This bracket carries one gearmotor, and through its shaft one wheel, on a small robot's base deck. We need 40 a year, the same for left and right.

Heights are from the deck's top face, distances from the robot's centreline.
- Motor axis: 15 mm high, pointing outward. The gearbox is 25 mm in diameter, with its front face at 67 mm. That face has a 7 mm centring boss, 2.5 mm long, and two M3 threads 17 mm apart on a level line.
- The wheel's hub ends at 70 mm, so the bracket has to fit between.
- Deck: two M3 screws from below, at 55 mm, 17 mm to either side of the axis.

The wheel bears 8.3 N at 80 mm; the motor weighs 95 g, centred at about 43 mm. Stall torque is 0.25 N m.

An angle does the whole job: its wall takes the motor's face, its foot the deck. Stock 25 × 25 × 2 mm aluminium angle, sawn to 44 mm, needs no bending, and its corner is already square.

The 2 mm wall stands between 67 and 69 mm and leaves 1 mm to the hub. The foot runs inward under the gearbox, with 0.5 mm of air. That is tight, but a 3 mm angle would touch. The deck screws lie outside the gearbox's width, so their nuts can be reached.

The 7 mm hole is reamed, because it centres the motor; the two 3.2 mm screw holes only clamp. At stall each screw takes 0.25 / 0.017 = 15 N.

Wheel and motor bend the foot most at its screws, with 8.3 × 25 + 0.93 × 12 = 219 N mm. There 37.6 mm of width is left, so the stress is 9 MPa.

The model, in FreeCAD:

```python
"""Motor bracket.

x runs inward from the wall's outer face, 69 mm from the robot's centreline; y runs along the robot, from the motor's axis; z runs up from the deck's top face.
BASE_Z and AXLE_Z are heights from the floor.
"""

import FreeCAD as App
import Part
from FreeCAD import Vector

BASE_Z = 14
BASE_T = 3
BASE_TOP = BASE_Z + BASE_T
M3_CLOSE = 3.2
WHEEL_D = 64
AXLE_Z = WHEEL_D / 2
MOTOR_BOSS_D = 7
MOTOR_PITCH = 17
ANGLE_T = 2
MOTOR_ANGLE = 25
MOTOR_ANGLE_L = 44
MOTOR_FOOT_IN, MOTOR_FOOT_Y = 14, 17
SIDES = (1, -1)  # to either side of the motor's axis, along y

MOTOR_FOOT_HOLES = [(MOTOR_FOOT_IN, s * MOTOR_FOOT_Y, M3_CLOSE) for s in SIDES]
MOTOR_WALL_HOLES = [(AXLE_Z - BASE_TOP, 0, MOTOR_BOSS_D), *[(AXLE_Z - BASE_TOP, s * MOTOR_PITCH / 2, M3_CLOSE) for s in SIDES]]
leg = MOTOR_ANGLE
length = MOTOR_ANGLE_L
foot_holes = MOTOR_FOOT_HOLES
wall_holes = MOTOR_WALL_HOLES

points = [(0, 0), (leg, 0), (leg, ANGLE_T), (ANGLE_T, ANGLE_T), (ANGLE_T, leg), (0, leg), (0, 0)]
profile = Part.makePolygon([Vector(x, -length / 2, z) for x, z in points])
bracket = Part.Face(profile).extrude(Vector(0, length, 0))

holes = []
for x, y, d in foot_holes:
    holes.append(Part.makeCylinder(d / 2, ANGLE_T + 2, Vector(x, y, -1), Vector(0, 0, 1)))
for z, y, d in wall_holes:
    holes.append(Part.makeCylinder(d / 2, ANGLE_T + 2, Vector(-1, y, z), Vector(1, 0, 0)))
bracket = bracket.cut(holes)

result = bracket
Part.show(result)
```
